An 18 g shaft encoder has to be held behind the brake of a wheel motor. Take the motor's axis as datum, with y up. The brake's flat rear face is 76 mm across and is held by three M4 screws on a 66 mm circle at 30°, 150° and 270°; their heads may bear on this part. The encoder has two ears, 3 mm thick, for M3 × 5 screws on a 46 mm circle at 0° and 180°. The 8 mm shaft turns at up to 840 rpm and ends 12 mm behind the brake; the encoder's disc needs 5 mm of it, starting 3 mm behind the encoder's seat. A 3 mm brake lead at (-6, 34) and a 4 mm release rod at (8, 33) must pass. A cover of 79 mm bore surrounds it all. 600 are needed a year.

The encoder weighs almost nothing, so the plate only has to be flat, stiff and thin. The disc needs shaft from 3 to 8 mm behind the encoder's seat, and the shaft ends at 12 mm, which leaves 4 mm at most. A 3 mm plate fits and takes the 2 mm of M3 thread that the screws reach past the ears.

It is laser-cut from 6061-T6 and tapped; everything lies in one plane, so no other shaping is needed. The outside is 77 mm, 1 mm clear of the cover all round, and leaves 3.25 mm of metal outside the brake screws' holes. Those holes are 4.5 mm, which gives 0.25 mm each way to centre the plate before tightening. The 12 mm middle hole clears the shaft by 2 mm. A 28 mm wide notch from y = 28.5 to the rim passes both the lead and the rod, so neither has to be threaded through a hole.

The part in CadQuery (millimetres):

```python
"""Encoder plate."""

import math
import cadquery as cq

BRAKE_CIRCLE = 66
ENCODER_EARS = 46
ENCODER_PLATE_T = 3
CLEAR = {3: 3.4, 4: 4.5, 5: 5.5, 6: 6.6, 8: 9}


def polar(radius, degrees, about=(0, 0)):
    return about[0] + radius * math.cos(math.radians(degrees)), about[1] + radius * math.sin(math.radians(degrees))


def circle_of(diameter, count, start=0):
    return [polar(diameter / 2, start + 360 * k / count) for k in range(count)]


BRAKE_SCREWS = circle_of(BRAKE_CIRCLE, 3, 30)

# the brake's leads and its release
notch = (
    cq.Workplane("XY", origin=(0, 38.5, 0))
    .rect(28, 20)
    .extrude(-ENCODER_PLATE_T)
    .edges("|Z")
    .fillet(5)
)

plate = (
    cq.Workplane("XY")
    .circle(38.5)
    .circle(12 / 2)
    .pushPoints(BRAKE_SCREWS)
    .circle(CLEAR[4] / 2)
    .pushPoints(circle_of(ENCODER_EARS, 2))
    .circle(3 / 2)
    .extrude(-ENCODER_PLATE_T)
    .cut(notch)
)

result = plate
```
